- Keeps the shut lock lever of a drone's folding arm from lifting in flight; a gloved thumb frees it.
- Datum: its 4 mm pivot pin. x runs along the arm toward the rotor, y away from the arm.
- The pin crosses a slot 8.4 wide, whose floor lies at y = -4.5 and runs from x -13 to 19.
- Shut, the lever's tip ends at x = 3.4. Its outer face is at y = 13.1 to 13.3, its inner face at 6.8.
- The lever comes in from outside and must push past by itself.
- A spring of 5 mm outside diameter stands in the floor at x = 12.5, 1.5 deep. It is 11.5 long as fitted and pushes outward with 5 N.
- Take 20 N outward from the lever.
- Mud, spray and vibration.
- 1,600 a year.

A small rocker does this: a hook over the lever's tip on one side, a thumb tail over the spring on the other. The outline holds every working face, so I cut it by laser from 8 mm 6061 plate, which leaves 0.2 a side in the slot. Only the pivot hole and the spring's seat are drilled.

The hook's underside is at y = 13.7, about half a millimetre off the lever. It reaches back to x = 0.4, still on the rotor's side of the pivot. But the lever's outer face leans 3° and bears on the hook's edge, so its push passes 0.3 mm behind the pivot and turns the hook toward open. At 20 N that is 6 N·mm, and the spring holds the hook shut with 5 x 12.5 = 62 N·mm. The hook's outer face slopes, and the incoming tip wedges it aside.

The underside has two flats, 17° apart. The spring holds the heel on the floor, and a thumb rocks the catch on to its toe. At 17° the hook's edge has moved to x = 4.4, 1 mm clear of the tip. The floor is the stop both ways, so no further stop is needed.

The part in CadQuery (millimetres):

```python
"""Lock catch."""

from math import radians, tan
import cadquery as cq

KEEPER_FLOOR = 28
CATCH_X = 163
CATCH_OUT = 32.5
CATCH_T = 8
CATCH_PIN = 4
CATCH_SWING = 17
SPRING_X = 175.5
SPRING_SEAT = 1.5
SPRING_D = 5
SPRING_FITTED = 11.5


def pad(corners, thickness):
    """A plate through corners (x, y), or (x, y, radius) where a corner is round."""
    body = cq.Workplane("XY").polyline([c[:2] for c in corners]).close().extrude(thickness / 2, both=True)
    for x, y, r in [c for c in corners if len(c) > 2]:
        body = body.edges(cq.selectors.NearestToPointSelector((x, y, 0))).fillet(r)
    return body


CATCH_FLOOR, HOOK_Y, HOOK_X, CATCH_UNDER = KEEPER_FLOOR - CATCH_OUT, 13.7, (0.4, 4), 3
CATCH_ROCKER = -CATCH_FLOOR * tan(radians(CATCH_SWING / 2))
CATCH_PLAN = [(-8, CATCH_FLOOR, 1), (CATCH_ROCKER, CATCH_FLOOR, 12), (CATCH_ROCKER + 7, CATCH_FLOOR + 7 * tan(radians(CATCH_SWING)), 0.5), (8.5, CATCH_UNDER, 0.5), (17, CATCH_UNDER, 3), (26, 7, 2), (26, 14, 2), (15, 11, 6),
              (9.5, 12, 2), (8.5, 21, 1.5), (5.5, 21, 1), (HOOK_X[0], HOOK_Y + 1, 0.5), (HOOK_X[0], HOOK_Y), (HOOK_X[1], HOOK_Y, 0.4), (HOOK_X[1], 4.2, 1), (-4, 4.2, 3), (-8, -1, 2)]

spring_hole = (
    cq.Workplane("XZ", origin=(SPRING_X - CATCH_X, CATCH_UNDER, 0))
    .circle((SPRING_D + 1) / 2)
    .extrude(-(CATCH_FLOOR - SPRING_SEAT + SPRING_FITTED - CATCH_UNDER))
)

catch = (
    pad(CATCH_PLAN, CATCH_T)
    .faces(">Z").workplane(origin=(0, 0, 0))
    .hole(CATCH_PIN + 0.1)
    .cut(spring_hole)
)

result = catch
```
